The right side wall of a robot's white body shell, whose walls are joined for good and finished as one. Heights are from the shell's lower edge, lengths from the robot's middle.

1. Its outer face lies 180 mm from the middle. The shell is 540 mm long and its walls are 270 mm high.
2. A laser scanner looks out sideways between heights 104 and 154 mm, from the front end back to 25 mm ahead of the middle. Nothing may stand there.
3. Below that opening, the nose panel wraps round the front corner and ends 246 mm ahead of the middle.
4. The rear panel, 1.21 mm thick, closes the shell with its outer face at 270 mm, and is joined on for good.
5. The shell stands on a floor plate. M6 screws come up through it 13.5 mm in from the outer face, 152 mm ahead of and 252 mm behind the middle.
6. It carries the shell and deck, and takes passing knocks. 500 a year.

At 500 a year a flat wall is cheapest laser cut and bent. It is 1.21 mm DC01 steel, which bends, welds and takes powder well.

The scanner's opening is a notch 50 mm high, cut in from the front edge. Above it the panel runs forward to the shell's full length. Below it the panel stops at 246 mm and butts against the nose.

The lower edge is bent inward into a sill 8 mm wide, which stiffens it and stands on the floor plate. At the two screws the sill widens into lugs that reach 24 mm in, each with an 8.7 mm hole for an M6 clinch nut, because the sheet is too thin for threads. The screws then go in from below and none shows on the wall.

The rear edge is bent inward 16 mm, to lie flat behind the rear panel. That gives the weld a backing and holds the corner square.

CAD program (build123d, mm):

```python
"""Right panel."""

from build123d import *

SKIN = 1.21
CLINCH_HOLE = {3: 4.2, 4: 5.4, 6: 8.7}
WIDTH = 360
LENGTH = 540
NOSE_H, SLOT_H, WALL_H = 104, 50, 270
NOSE_R, NOSE_LEG = 20, 4
VEE_Y = -204
SILL = 8
REAR_LAP = 16
SHELL_LUG = 24
SHELL_SCREW = 13.5
SHELL_SCREW_YS = (-152, 252)
DOWN = Vector(0, 0, -1)
BACK = Vector(0, 1, 0)
RIGHT = Vector(-1, 0, 0)
LOW = (Align.CENTER, Align.CENTER, Align.MIN)


def symmetric(*points):
    """An outline from its half at +x."""
    return [*points, *((-x, y) for x, y in reversed(points))]


def bore(plane, points, d, depth):
    """Holes from a plane along its normal."""
    with Locations(plane), Locations(*points):
        Cylinder(d / 2, depth, align=LOW, mode=Mode.SUBTRACT)


def fold(at, out, up, width, leg, t, angle=90, flare=0):
    """An edge flange, bent at one thickness of radius. at is the middle of the edge, on the face toward up."""
    hinge = Axis(Vector(at) + up * t, out.cross(up))
    with BuildSketch(Plane(Vector(at) - up * t / 2, hinge.direction, out)) as edge:
        Rectangle(width, t)
    revolve(edge.sketch, hinge, angle)
    inside = up.rotate(Axis((0, 0, 0), hinge.direction), angle)
    with BuildSketch(Plane(hinge.position - inside * t, hinge.direction, inside)) as flange:
        Polygon(*symmetric((width / 2, 0), (width / 2 + flare, leg)), align=None)
    extrude(flange.sketch, t, dir=-inside)


INSIDE = WIDTH / 2 - SKIN
SLOT_END = VEE_Y + INSIDE


def make_left_panel():
    """x = 0 is its outer face."""
    t, front, nose, rear = SKIN, -LENGTH / 2, NOSE_R + NOSE_LEG - LENGTH / 2, LENGTH / 2 - 3 * SKIN
    with BuildPart() as p:
        with BuildSketch(Plane.YZ):
            Polygon((nose, 2 * t), (rear, 2 * t), (rear, WALL_H), (front, WALL_H), (front, NOSE_H + SLOT_H), (SLOT_END, NOSE_H + SLOT_H), (SLOT_END, NOSE_H), (nose, NOSE_H), align=None)
        extrude(amount=-t)
        fold((-t, (nose + rear - 2) / 2, 2 * t), DOWN, RIGHT, rear - 2 - nose, SILL - 2 * t, t)
        fold((-t, rear, WALL_H / 2 + 2), BACK, RIGHT, WALL_H - 6, REAR_LAP - 2 * t, t)
        with BuildSketch() as lugs:
            with Locations(*[(-SHELL_LUG, y) for y in SHELL_SCREW_YS]):
                Rectangle(SHELL_LUG - SILL, SHELL_LUG, align=(Align.MIN, Align.CENTER))
            fillet(lugs.vertices().group_by(Axis.X)[0], 4)
        extrude(amount=t)
        bore(Plane.XY, [(-SHELL_SCREW, y) for y in SHELL_SCREW_YS], CLINCH_HOLE[6], t)
    return p.part


with BuildPart() as p:
    add(make_left_panel())
    mirror(about=Plane.YZ, mode=Mode.REPLACE)

result = p.part
```
